Inside a welded steel cart frame, a 5.5 kg workstation has to stand at half height and survive bumps over door sills at three times its weight. The frame's four uprights are 30 mm square tubes with corners of 4 mm radius; from the cart's middle their centres lie at x = ±100 mm, and at y = −118 mm and +99.8 mm. The workstation has four M4 threads in its base, at x = ±35 mm and y = ±90 mm. Power cords climb past at x = −100 mm, a sheet wall stands at y = −133 mm, and rails begin at y = 114.8 mm; the yearly need is 60.

A flat plate between the uprights carries the computer and also ties the four tubes together at half height. It is laser cut from 4.76 mm S235, which welds straight to the frame and is powder coated with it.

At 170 mm wide it just fills the space between the tubes' inner faces, so the cords keep their way outside it. It runs from y = −127 to 114.8 mm. It thus laps each front tube by 24 mm and each rear one by 30 mm. Less the tubes' round corners, the welds are 20 mm long at each front tube and 22 mm at each rear one, and 6 mm stay free to the wall.

A bump gives 5.5 × 9.81 × 3 = 162 N. Taken at mid-span between front and rear uprights, that is 8.8 Nm and 14 MPa, so the plate needs no folded edge. Four 4.5 mm holes take the screws from below.

CAD program (build123d, mm):

```python
"""Shelf."""

from collections import namedtuple
from build123d import *

PANEL = 4.76
TUBE = 30
PITCH = {3: 0.5, 4: 0.7, 5: 0.8, 6: 1, 8: 1.25, 10: 1.5, 12: 1.75}
CLEARANCE = {3: 3.4, 4: 4.5, 5: 5.5, 6: 6.6, 8: 9, 10: 11}
DESK_UPRIGHTS = {"front": (100, -118), "rear": (100, 99.8)}
Holes = namedtuple("Holes", "places d depth thread sink ream fine", defaults=(0, 0, False, 0))  # each place has +Z out of the hole; thread: its length; fine: its pitch, if not coarse
DOWN, UP = (Align.CENTER, Align.CENTER, Align.MAX), (Align.CENTER, Align.CENTER, Align.MIN)
CUT = Mode.SUBTRACT
FACING = {"+x": Rot(0, 90, 0), "-x": Rot(0, -90, 0), "+y": Rot(-90, 0, 0), "-y": Rot(90, 0, 0), "+z": Rot(0, 0, 0), "-z": Rot(180, 0, 0)}


def facing(way, points):
    return [Pos(*p) * FACING[way] for p in points]


def pair(x, *rest):
    return [(-x, *rest), (x, *rest)]


def corners(x, y, *rest):
    return pair(x, -y, *rest) + pair(x, y, *rest)


def clear(places, m, depth, sink=0):
    return Holes(places, CLEARANCE[m], depth, sink=sink)


def tapped_through(places, m, depth):
    return Holes(places, m, depth, thread=depth)


def drill(*patterns):
    for h in patterns:
        with Locations(*h.places):
            Cylinder(h.d / 2, h.thread or h.depth, align=DOWN, mode=CUT)
            if h.depth > h.thread > 0:
                Cylinder((h.d - PITCH[h.d]) / 2, h.depth, align=DOWN, mode=CUT)
            if h.sink:
                with Locations((0, 0, (h.d - h.sink) / 2)):
                    Cone(h.d / 2, h.sink / 2 + 0.2, (h.sink - h.d) / 2 + 0.2, align=UP, mode=CUT)


def outline(points, plane=Plane.XY):
    """A closed outline through (u, v) or (u, v, corner radius)."""
    with BuildSketch() as sketch:
        area = sum(a[0] * b[1] - b[0] * a[1] for a, b in zip(points, [*points[1:], points[0]]))
        Polygon(*[p[:2] for p in (points if area > 0 else points[::-1])], align=None)
        for u, v, radius in (p for p in points if len(p) == 3 and p[2] > 0):
            fillet(sketch.vertices().sort_by_distance((u, v, 0))[0], radius)
    return plane * sketch.sketch


def make_plate(shape, thickness, *patterns):
    with BuildPart() as plate:
        extrude(shape, thickness)
        drill(*patterns)
    return plate.part


def through(points, size, thickness, thread=False, sink=0):
    places = facing("+z", [(*p[:2], thickness) for p in points])
    return tapped_through(places, size, thickness) if thread else clear(places, size, thickness, sink)


DESK_WALL_Y, RAIL_Y = DESK_UPRIGHTS["front"][1] - TUBE / 2, DESK_UPRIGHTS["rear"][1] + TUBE / 2  # the bulkhead's rear face, the rails' front face


def shelf_outline():
    x, (front, rear) = DESK_UPRIGHTS["front"][0] - TUBE / 2, (DESK_WALL_Y + 6, RAIL_Y)
    return outline([(-x, front), (x, front), (x, rear), (-x, rear)])


COMPUTER_POINTS = corners(35, 90)
SHELF_HOLES = through(COMPUTER_POINTS, 4, PANEL)

result = make_plate(shelf_outline(), PANEL, SHELF_HOLES)
```
